This is the body of a hand-operated three-jaw puller. It carries the nut thread for an M10 × 1.5 forcing screw and the pivots of three arms.

Datum: the screw's axis and the plane of the pivots.

- Pivots: 18 mm from the axis, 120 degrees apart, each a bolt with a 5 mm plain shank lying across the arm.
- Each arm has two flat links, 7 mm apart inside, with round ends of 6 mm radius about the pivot. They must swing freely.
- The screw's head has a 90 degree conical shoulder. It must stop with its 12 mm circle 7.5 mm from the pivot plane. The screw's thread starts 3.8 mm beyond that circle.
- Under load a jaw backs on to the hub 25 mm from the axis.

The screw pulls with 10 kN, shared by the arms. Each pair of links pulls with up to 4.5 kN, and each jaw pushes inward with up to 2.3 kN. Expect oil and damp. It is a cheap tool; we need 50,000 a year.

Three solid lugs on a round boss suit a drop forging in C45, toughened and zinc plated, with the parting in the pivot plane. Trimming shears a flat band 5.5 mm high all round. It takes in the 5.3 mm cross holes and gives the links a flat face, so nothing is milled. Above and below it the walls have 5 degrees of draft.

The lugs are 7 mm thick to fill the gap between the links, 11 mm high, and end 25 mm out, where the jaws rest. A third of the pull, 8.5 mm from the root fillet, gives 3,333 × 8.5 / 141 = 200 MPa before edge rounding.

The boss is 17 mm across, leaving 3.5 mm round the thread and clearing the links' ends, which come to 12 mm from the axis. At 15 mm tall it holds about 10 mm of thread, one diameter. On the head's side a 12 mm countersink stops the shoulder, and a 10.5 mm relief 4.5 mm deep keeps the start of the screw's thread 0.7 mm clear.

The part in FreeCAD (millimetres):

```python
"""Hub."""

import math

import FreeCAD as App
import Part
from FreeCAD import Vector

DRAFT = 5  # degrees, of the walls above and below the sheared band
THREAD_D = 10
ARMS = 3
BOSS_D, BOSS_H, HUB_EDGE_R = 17, 15, 2
LUG_T, LUG_H, LUG_REACH, LUG_END_R, LUG_ROOT_R = 7, 11, 25, 3, 3
PIVOT_R = 18
SHEAR_H = 5.5  # the trim die shears a flat band round boss and lugs, and the links bear on it
MOUTH_D = 11  # the thread's countersink
SEAT_D = 12  # a countersink in which the shoulder of the screw's head stops
RELIEF_D, RELIEF_L, DRILL_POINT = 10.5, 4.5, 140  # room for the screw's neck and run-out
PIVOT_HOLE_D = 5.3  # ISO 273 fine

ORIGIN = Vector(0, 0, 0)
X, Y, Z = Vector(1, 0, 0), Vector(0, 1, 0), Vector(0, 0, 1)


def edges_at(shape, z):
    return [e for e in shape.Edges if abs(e.CenterOfMass.z - z) < 1e-6]


def face_at(shape, z):
    return Part.Face(Part.Wire(Part.sortEdges(edges_at(shape, z))[0]))


def drafted_line(x, y, outward, height):
    """A line up the drafted wall, from a point of the outline."""
    foot = Vector(x, y, SHEAR_H / 2)
    inset = height * math.tan(math.radians(DRAFT))
    return Part.makeLine(foot, foot - outward * inset + Z * height)


def drafted_walls(height):
    """The walls round boss and lugs, above the sheared band."""
    side_y = LUG_T / 2
    corner_x, corner_y = LUG_REACH - LUG_END_R, side_y - LUG_END_R
    root_y = side_y + LUG_ROOT_R
    root_x = math.sqrt((BOSS_D / 2 + LUG_ROOT_R) ** 2 - root_y**2)
    root_angle = math.atan2(root_y, root_x)
    root_deg = math.degrees(root_angle)
    radial = Vector(math.cos(root_angle), math.sin(root_angle), 0)
    boss_point = radial * (BOSS_D / 2)

    end = drafted_line(LUG_REACH, -corner_y, X, height).extrude(Y * (2 * corner_y))
    boss = drafted_line(boss_point.x, boss_point.y, radial, height).revolve(
        ORIGIN, Z, 360 / ARMS - 2 * root_deg
    )
    flank = [
        drafted_line(LUG_REACH, corner_y, X, height).revolve(
            Vector(corner_x, corner_y, 0), Z, 90
        ),
        drafted_line(corner_x, side_y, Y, height).extrude(X * (root_x - corner_x)),
        drafted_line(root_x, side_y, Y, height).revolve(
            Vector(root_x, root_y, 0), Z * -1, 90 - root_deg
        ),
    ]
    arm = [end, boss] + flank + [face.mirror(ORIGIN, Y) for face in flank]
    return [
        face.rotated(ORIGIN, Z, i * 360 / ARMS) for i in range(ARMS) for face in arm
    ]


def hub_forging():
    base = SHEAR_H / 2

    lug_h = (LUG_H - SHEAR_H) / 2
    walls = drafted_walls(lug_h)
    outline = Part.makeCompound(walls)
    plan = face_at(outline, base)
    lugs = Part.makeSolid(
        Part.makeShell(walls + [plan, face_at(outline, base + lug_h)])
    )
    lugs = lugs.makeFillet(HUB_EDGE_R, edges_at(lugs, base + lug_h))

    boss_h = (BOSS_H - SHEAR_H) / 2
    boss_top_r = BOSS_D / 2 - boss_h * math.tan(math.radians(DRAFT))
    boss = Part.makeCone(BOSS_D / 2, boss_top_r, boss_h, Vector(0, 0, base))
    boss = boss.makeFillet(HUB_EDGE_R, edges_at(boss, base + boss_h))

    upper = lugs.fuse(boss).removeSplitter()
    lower = upper.mirror(ORIGIN, Z)
    band = plan.extrude(Vector(0, 0, -SHEAR_H))
    return band.multiFuse([upper, lower]).removeSplitter()


top, bottom = BOSS_H / 2, -BOSS_H / 2
relief_end = bottom + RELIEF_L
point_l = (RELIEF_D - THREAD_D) / 2 / math.tan(math.radians(DRILL_POINT / 2))
bore_profile = Part.makePolygon(
    [
        Vector(0, 0, bottom),
        Vector(SEAT_D / 2, 0, bottom),
        Vector(RELIEF_D / 2, 0, bottom + (SEAT_D - RELIEF_D) / 2),
        Vector(RELIEF_D / 2, 0, relief_end),
        Vector(THREAD_D / 2, 0, relief_end + point_l),
        Vector(THREAD_D / 2, 0, top - (MOUTH_D - THREAD_D) / 2),
        Vector(MOUTH_D / 2, 0, top),
        Vector(0, 0, top),
        Vector(0, 0, bottom),
    ]
)
bore = Part.Face(bore_profile).revolve(ORIGIN, Z, 360)
pivot_hole = Part.makeCylinder(
    PIVOT_HOLE_D / 2, 2 * LUG_T, Vector(PIVOT_R, -LUG_T, 0), Y
)

hub = hub_forging().cut(bore)
for i in range(ARMS):
    hub = hub.cut(pivot_hole.rotated(ORIGIN, Z, i * 360 / ARMS))

result = hub
Part.show(result)
```
